The vertical shaft of a 300 rpm turntable; 60 a year. Heights in mm from the faceplate's seat, down negative.

Fits on or around it
- Faceplate: recess 80, 5.5 deep; bore 50 above, to be closed against dust up to about +13.
- Flange carrying the faceplate, shrunk on, bore 60: 0 to −33.
- Taper roller bearings: bore 60, −33 to −56; bore 45, −163 to −183, under a 4 mm spacer. KM9 nut and tab washer below.
- Seals: 55 at −89 to −97; 38 at −198 to −205. Earthing brush on 38 down to −226.
- Brake hub, bore 30, keyed: −235 to −260, with circlip.
- Pulley bush, bore 28, keyed: −295 to −327.
- Sensor at −136, 27 from the axis, range 2 mm: one signal a turn.

Loads: 80 N m; 1.5 kN belt load at −313; 1.5 kN sideways at +177, from an unbalance of 1.5 kg m at 300 rpm.

Everything but the faceplate goes on from below, so the diameters only step down: 80 at the head, then 60, 55, 52, 45, 38, 30 and 28. The head's 5 mm rim rests on the flange and centres the faceplate. A 49.5 nose above it closes the bore.

The belt bends the 30 mm section hardest, at the upper end of the brake's keyway: 1.5 kN × 72 mm gives about 47 MPa. At the upper bearing the side load gives about 16 MPa. 42CrMo4, bought quenched and tempered, bears both with keyways cut in.

The 52 body ends in the shoulder for the spacer. A flat 4 deep and 20 high on it takes the steel out of the sensor's range once a turn.

It is turned from bar and its keyways are milled. The lower seal's track is induction-hardened, and seats, tracks and head are ground in one holding so that they run true together.

CAD program (build123d, mm):

```python
"""Spindle."""

import math
from build123d import *

PLATE_T = 27
REGISTER_D = 80
REGISTER_H = 5
NOSE_D, NOSE_SUNK, NOSE_HOLE = 49.5, 14, (28, 12)  # the spindle's end in the centre bore; its hole: diameter, depth
CABINET_H = 314
TOP_T = 10
PAD_T = 12
FOOT_GAP = 28
GAP_UNDER_PLATE = 37
BASE_T = 8
FIT = 0.04
FLANGE_T = 14
SPINDLE_BODY = 52
CENTRE_DEPTH = 9
UPPER_BEARING, LOWER_BEARING = (60, 95, 23, 17.5, 26, 8.6), (45, 75, 20, 15.5, 23, 7.3)  # ISO 355 32012 X and 32009 X: bore, outside, width, cup's width, rollers, their diameter
BEARING_SPAN = 107
PRELOAD_T = 4
RETAINER_SEAL = (55, 72, 8)
LOWER_SEAL = (38, 62, 7)
TAB_W = 6
TAB_SLOT_DEPTH = 2.8
THREAD_L, THREAD_RELIEF = 13, (42.7, 3)
UPPER_SEAT, LOWER_SEAT = UPPER_BEARING[0] + 0.02, LOWER_BEARING[0] + 0.02  # k6, at its upper limit
PULLEY_SEAT, SPINDLE_KEY = 28, (8, 7, 28, 4, 3.3)  # DIN 6885 A: width, height, length, depth in shaft and in hub
BRAKE_SEAT = 30
BRAKE_KEY = (8, 7, 20, 4, 3.3)
CIRCLIP_GROOVE = (28.6, 1.6)
MAZE_H = 19
GREASE_ROOM = (85, 33)
LOWER_CAP_H = 22
CARRIER_H = 21
BRAKE_HUB = (46, 25)
BRAKE_FLANGE = 9
PULLEY_LIFT = 26
LARGE_BUSH = (70, 32, 11)
SENSOR_RISE = 27
SENSOR_FLAT = (20, 4)
Z_BASE = FOOT_GAP + PAD_T
Z_DECK, Z_TOP = Z_BASE + BASE_T, Z_BASE + CABINET_H
Z_SEAT = Z_TOP + TOP_T
Z_FLANGE = Z_SEAT + GAP_UNDER_PLATE
Z_MAZE, Z_FACE = Z_FLANGE - FLANGE_T, Z_FLANGE + PLATE_T
Z_UPPER_CUP = Z_MAZE - MAZE_H - UPPER_BEARING[2]
Z_RETAINER, Z_LOWER_CUP = Z_UPPER_CUP - GREASE_ROOM[1] - RETAINER_SEAL[2], Z_UPPER_CUP - BEARING_SPAN
Z_SENSOR = Z_LOWER_CUP + SENSOR_RISE
Z_HOUSING = Z_LOWER_CUP - LOWER_BEARING[2]  # the housing ends with the lower cone, so washer and nut stand free for a hook spanner
Z_THREAD = Z_HOUSING - THREAD_L
Z_LOWER_CAP = Z_HOUSING - LOWER_CAP_H
Z_CARRIER = Z_LOWER_CAP - CARRIER_H
Z_BRAKE_HUB = Z_CARRIER - BRAKE_FLANGE
Z_CIRCLIP = Z_BRAKE_HUB - BRAKE_HUB[1]
Z_PULLEY = Z_DECK + PULLEY_LIFT  # the pulley's lower face, and the spindle's lower end
Z_KEY, Z_BRAKE_KEY = Z_PULLEY + LARGE_BUSH[1] / 2, Z_BRAKE_HUB - BRAKE_HUB[1] / 2
TAB_SLOT = (TAB_W, TAB_W, THREAD_L + TAB_W + 1, TAB_SLOT_DEPTH)
KEYWAYS = [(SPINDLE_KEY, PULLEY_SEAT, Z_KEY), (BRAKE_KEY, BRAKE_SEAT, Z_BRAKE_KEY), (TAB_SLOT, LOWER_BEARING[0], Z_THREAD + THREAD_L / 2)]


def chamfered(points):
    """A closed outline; a third number chamfers that corner."""
    out = []
    for k, (a, b, *size) in enumerate(points):
        for other in (points[k - 1], points[(k + 1) % len(points)]) if size else ():
            far = math.hypot(other[0] - a, other[1] - b)
            out.append((a + (other[0] - a) * size[0] / far, b + (other[1] - b) * size[0] / far))
        if not size:
            out.append((a, b))
    return out


def section(points):
    """The sketch of a turned piece's half section: (radius, height[, chamfer])."""
    with BuildSketch(Plane.XZ) as sketch:
        with BuildLine():
            Polyline(*chamfered(points), close=True)
        make_face()
    return sketch.sketch


def key_shape(key, shaft, z, mode, way=1):
    """A round-ended key, or its seat, on the +x (way 1) or -x side of a shaft."""
    with BuildSketch(Plane(origin=(way * (shaft / 2 - key[3]), 0, z), x_dir=(0, 0, 1), z_dir=(way, 0, 0))) as sketch:
        SlotOverall(key[2], key[0])
    extrude(sketch.sketch, amount=key[1], mode=mode)


seat, hub, land, screw, lower, body, track, upper = (d / 2 for d in (PULLEY_SEAT, BRAKE_SEAT, LOWER_SEAL[0], LOWER_BEARING[0], LOWER_SEAT, SPINDLE_BODY, RETAINER_SEAL[0], UPPER_SEAT))
groove, relief, register, nose, hole = (d / 2 for d in (CIRCLIP_GROOVE[0], THREAD_RELIEF[0], REGISTER_D - FIT, NOSE_D, NOSE_HOLE[0]))
step, journal, shoulder, head, top = Z_PULLEY + LARGE_BUSH[1], Z_HOUSING + THREAD_RELIEF[1], Z_LOWER_CUP + PRELOAD_T, Z_FLANGE + REGISTER_H, Z_FACE - NOSE_SUNK
outline = [(0, Z_PULLEY + CENTRE_DEPTH), (CENTRE_DEPTH * math.tan(math.radians(30)), Z_PULLEY), (seat, Z_PULLEY, 1), (seat, step), (hub, step, 0.5), (hub, Z_CIRCLIP - CIRCLIP_GROOVE[1]), (groove, Z_CIRCLIP - CIRCLIP_GROOVE[1]), (groove, Z_CIRCLIP), (hub, Z_CIRCLIP),
           (hub, Z_BRAKE_HUB), (land - 1, Z_BRAKE_HUB), (land, Z_BRAKE_HUB + 3), (land, Z_THREAD), (screw, Z_THREAD, 1.2), (screw, Z_HOUSING), (relief, Z_HOUSING), (relief, journal),
           (lower - 0.6, journal), (lower, journal + 2), (lower, shoulder), (body, shoulder, 0.5), (body, Z_RETAINER - 7), (track, Z_RETAINER - 3), (track, Z_UPPER_CUP - 7), (upper, Z_UPPER_CUP - 1),
           (upper, Z_FLANGE), (register, Z_FLANGE, 0.5), (register, head, 1), (nose, head), (nose, top, 1), (hole, top, 0.5), (hole, top - NOSE_HOLE[1]), (0, top - NOSE_HOLE[1])]
with BuildPart() as spindle:
    revolve(section([(r, z - Z_FLANGE, *size) for r, z, *size in outline]), Axis.Z)
    for key, shaft, z in KEYWAYS:
        key_shape(key, shaft, z - Z_FLANGE, Mode.SUBTRACT)
    with Locations((body, 0, Z_SENSOR - Z_FLANGE)):  # the home sensor sees this flat once a turn
        Box(2 * SENSOR_FLAT[1], SPINDLE_BODY, SENSOR_FLAT[0], mode=Mode.SUBTRACT)

result = spindle.part
```
